Beside each sprocket of a tracked carrier, a rotary seal keeps oil in and mud out. It needs a surface to run on that can be renewed without changing the axle.

Start from the outer face of the wheel bearing. The axle is 45 mm there, with an O-ring 8 mm out. The sprocket's hub begins at 22 mm, and the piece is clamped between bearing and hub. The seal is for a 60 mm shaft and stands from 4 to 16 mm. Its housing has an 85 mm bore that ends at 21 mm. The piece is pushed in through the seal from outside.

It turns at up to 154 r/min, often under mud or water, with sand and fertiliser in it. Keep the coarse dirt off the seal's lips if you can. 600 a year.

Sand under a lip cuts a groove, and rust does the same, so the surface must be both hard and stainless. Stainless 420 can be hardened, which ordinary stainless bar cannot. The sleeve is turned, hardened, then plunge ground without lead, since a spiral finish would pump oil past the lips.

The running surface is 60 mm in diameter and 17.5 mm long, which covers the seal with 1.5 mm beyond it. The inner end has a 1 mm chamfer, so that the lips are not cut when the sleeve is pushed in.

Outside the seal it widens to a flinger, 84 mm across and 4.5 mm thick. In the 85 mm bore that leaves a gap of 0.5 mm all round, which keeps stones and coarse mud away. It turns too slowly to throw water off: even at 154 r/min its rim reaches only 1.1 g. Water and fine sand are left to the seal's lips.

The 45.03 mm bore slides over the axle, and the O-ring closes it. At 22 mm long, the sleeve passes the sprocket's clamping force straight to the bearing.

For renewal the sleeve must be pulled off, but only the flinger's chamfered edge stands out of the housing, by 1 mm, and a puller can't grip that. So the flinger has two M5 holes, tapped right through before hardening, opposite each other on a 67 mm circle, for a puller's screws. These may reach 1.5 mm past the flinger before they touch the seal. The face of the sprocket's hub, 74 mm across, covers the holes in use.

CAD program (FreeCAD, mm):

```python
"""Seal sleeve."""

import math
import FreeCAD as App
import Part
from FreeCAD import Vector


def chamfered(points):
    """Turning outline (diameter, z) from corners (diameter, z) or (diameter, z, chamfer)."""
    outline = []
    for before, (d, z, *size), after in zip(points[-1:] + points[:-1], points, points[1:] + points[:1]):
        if not size or not size[0]:
            outline.append((d, z))
            continue
        for other in (before, after):
            share = size[0] / math.hypot((other[0] - d) / 2, other[1] - z)
            outline.append((d + (other[0] - d) * share, z + (other[1] - z) * share))
    return outline


def stepped(outside, inside=0, start=0, lead=0.5):
    """Turning outline of (diameter, to z) steps outside and inside; ends and steps that lead in are chamfered, grooves stay sharp."""
    end, sides = outside[-1][1], []
    for sign, steps in ((1, outside), (-1, inside if isinstance(inside, list) else [(inside, end)])):
        spans = [(d, z0, z1) for (d, z1), z0 in zip(steps, [start] + [z for _, z in steps])]
        points = []
        for k, (d, z0, z1) in enumerate(spans):
            for z, j in ((z0, k - 1), (z1, k + 1)):
                at_end = j in (-1, len(spans))
                leads = at_end or (sign * (d - spans[j][0]) >= 3 * lead and spans[j][2] - spans[j][1] > 4)
                points.append((d, z, lead if d and leads and z1 - z0 > 2.5 * lead else 0))
        sides.append(points)
    return chamfered(sides[0] + sides[1][::-1])


def section(outline):
    """Half section of a turned piece, to revolve about Z."""
    points = [Vector(d / 2, 0, z) for d, z in outline]
    return Part.Face(Part.makePolygon(points + points[:1]))


B6209 = (45, 85, 19)
AXLE_BEARING_AT = 500
AXLE_END_X = 540
AXLE_SEAL, FLINGER = (60, 85, 12), (84, 4.5)  # a mud seal with three lips, behind the labyrinth gap of its sleeve's flinger
PULLER_THREAD, PULLER_CIRCLE_D = 5, 67  # two holes through the flinger, tapped before hardening; the sprocket's hub covers them
SLEEVE_AT, SPROCKET_FROM = AXLE_BEARING_AT + B6209[2], AXLE_END_X + 1
SEAL_SLEEVE = stepped([(AXLE_SEAL[0], SPROCKET_FROM - SLEEVE_AT - FLINGER[1]), (FLINGER[0], SPROCKET_FROM - SLEEVE_AT)], B6209[0] + 0.03, lead=1)

sleeve = section(SEAL_SLEEVE).revolve(Vector(0, 0, 0), Vector(0, 0, 1), 360)
for x in (PULLER_CIRCLE_D / 2, -PULLER_CIRCLE_D / 2):
    sleeve = sleeve.cut(Part.makeCylinder(PULLER_THREAD / 2, SPROCKET_FROM - SLEEVE_AT + 2, Vector(x, 0, -1)))

result = sleeve
Part.show(result)
```
